A sheet shield surrounds the foot of a laser scanner on a carrier's front corner. Its top is open, and chips would fall in between shield and scanner. This piece covers that gap and stiffens the shield's rim.

Measured from the scanner's axis and its base:

- The shield's rim lies at 96.6 mm height, along five sides of an octagon 150 mm across flats. Its two ends run to 57 mm behind the axis, where it is open.
- Scanner: 88 mm diameter. It is lowered in from above with the shield complete.
- A lead boss, 14 mm diameter, stands out 12 mm from the scanner's back.
- The scanner's beam sweeps at 105 mm height and must pass freely.
- Wet chips, coolant, knocks.
- Needed: 20 a year.

A flat plate does it: laser-cut stainless 304, 3.04 mm thick, with its outline on the shield's rim so that the two can be welded along the edge. Its top comes to 100 mm, 5 mm under the beam.

The hole is 92 mm across, which leaves 2 mm round the scanner. That is wide enough to lower it by hand and narrow enough to keep most chips out.

The lead boss would catch on a closed ring, as it reaches 56 mm from the axis. So an 18 mm slot runs from the hole out through the back edge, 2 mm wider than the boss on each side. The ring is open there, and its two ends stand free, as the shield has no back to weld them to. They are strong enough: a push of 100 N down on one end bends the plate most some 24 mm from the slot, where it is 25 mm wide. That gives 100 × 24 / (25 × 3.04² / 6) = 62 N/mm², and 304 yields at about 210. It is painted black.

The part in build123d (millimetres):

```python
"""Guard collar. The origin is on the scanner's axis; z = 0 is the underside, on the shield's rim, and -X is the back."""

from math import pi, tan
from build123d import *

PANEL_T = 3.04
SCANNER_D = 88
GUARD_WIDE = 75
GUARD_BACK = 57
LEAD_BOSS = (14, 12)


def guard_plan(half):
    """Five sides of an octagon, the first and last drawn on to the chassis."""
    corner = half * tan(pi / 8)
    return [(-GUARD_BACK, -half), (corner, -half), (half, -corner), (half, corner), (corner, half), (-GUARD_BACK, half)]


with BuildPart() as collar:
    with BuildSketch():
        Polygon(*guard_plan(GUARD_WIDE), align=None)
        Circle(SCANNER_D / 2 + 2, mode=Mode.SUBTRACT)
        Rectangle(GUARD_WIDE, LEAD_BOSS[0] + 4, align=(Align.MAX, Align.CENTER), mode=Mode.SUBTRACT)  # passes the scanner's lead
    extrude(amount=PANEL_T)

result = collar.part
```
